- A sheet roof closes a sand sifter's housing. This part holds one rear corner of it to the side wall.
- Datum: the side wall's inner face, and the roof's underside.
- The roof's rear lip is 1.5 mm thick and hangs down 30 mm. It has a 7 mm hole, 46 mm in from the wall and 17 mm below the roof, for an M6 x 12 bolt from behind.
- The wall's top edge is folded inward under the roof: 3 mm thick, with a 3 mm inside bend.
- One spanner from behind must be enough to fit and remove the bolt.
- Load: a quarter of the roof's 8 kg at most, shaken at 5 Hz, and the bolt's tightening torque.
- Salt and sand. 120 a year.

So that nobody has to hold a nut behind the lip, the thread is in the tab. It is 6 mm S235, one diameter of thread for M6, which is ample for 20 N and takes the tightening torque.

The tab reaches 59 mm in from the wall, which leaves 13 mm from the hole's middle to the free end. It is 26 mm deep at its free end and 34 at the wall, where the weld needs the length.

Its top edge stays 4 mm below the roof, 1 mm clear of the folded edge, and its upper corner at the wall is cut off to pass the bend. It can therefore be welded flat against the wall. Laser cutting gives the outline, and the hole is tapped.

The model, in build123d:

```python
"""Roof tab.

x is measured from the housing's middle, so the side wall's inner face is at x = 652; the roof's underside is at z = 0.
"""

import math
from build123d import *

SIFTER_HALF = 655
WALL_T = 3
SIFTER_INSIDE = SIFTER_HALF - WALL_T
TAB_X = 606
TAB_T = 6


def rounded(before, corner, after):
    """The start, middle and end of a corner's rounding."""
    here = Vector(*corner[:2])
    if len(corner) == 2:
        return here, here, here
    a, b = ((Vector(*other[:2]) - here).normalized() for other in (before, after))
    half = math.radians(a.get_angle(b)) / 2
    reach, rise = corner[2] / math.tan(half), corner[2] / math.sin(half) - corner[2]
    return here + a * reach, here + (a + b).normalized() * rise, here + b * reach


def pierced(plane, edges, holes):
    """The sketch inside these edges, less holes (u, v, diameter)."""
    with BuildSketch(plane) as sketch:
        add(Face(Wire(edges)))
        for d in {hole[2] for hole in holes}:
            with Locations(*[hole[:2] for hole in holes if hole[2] == d]):
                Circle(d / 2, mode=Mode.SUBTRACT)
    return sketch.sketch


def outline(plane, corners, holes=()):
    """A flat outline: corners are (u, v) or (u, v, radius), holes are (u, v, diameter)."""
    if sum(a[0] * b[1] - b[0] * a[1] for a, b in zip(corners, corners[1:] + corners[:1])) < 0:
        corners = corners[::-1]
    turns = [rounded(*three) for three in zip(corners[-1:] + corners[:-1], corners, corners[1:] + corners[:1])]
    edges = []
    for (start, middle, end), following in zip(turns, turns[1:] + turns[:1]):
        edges += [Edge.make_three_point_arc(start, middle, end)] if start != end else []
        edges += [Edge.make_line(end, following[0])] if end != following[0] else []
    return pierced(plane, edges, holes)


with BuildPart() as tab:
    corners = [(TAB_X - 13, -4, 4), (SIFTER_INSIDE - 4, -4), (SIFTER_INSIDE, -8), (SIFTER_INSIDE, -42), (TAB_X - 13, -30, 8)]
    extrude(outline(Plane.XZ, corners, [(TAB_X, -17, 6)]), TAB_T / 2, both=True)

result = tab.part
```
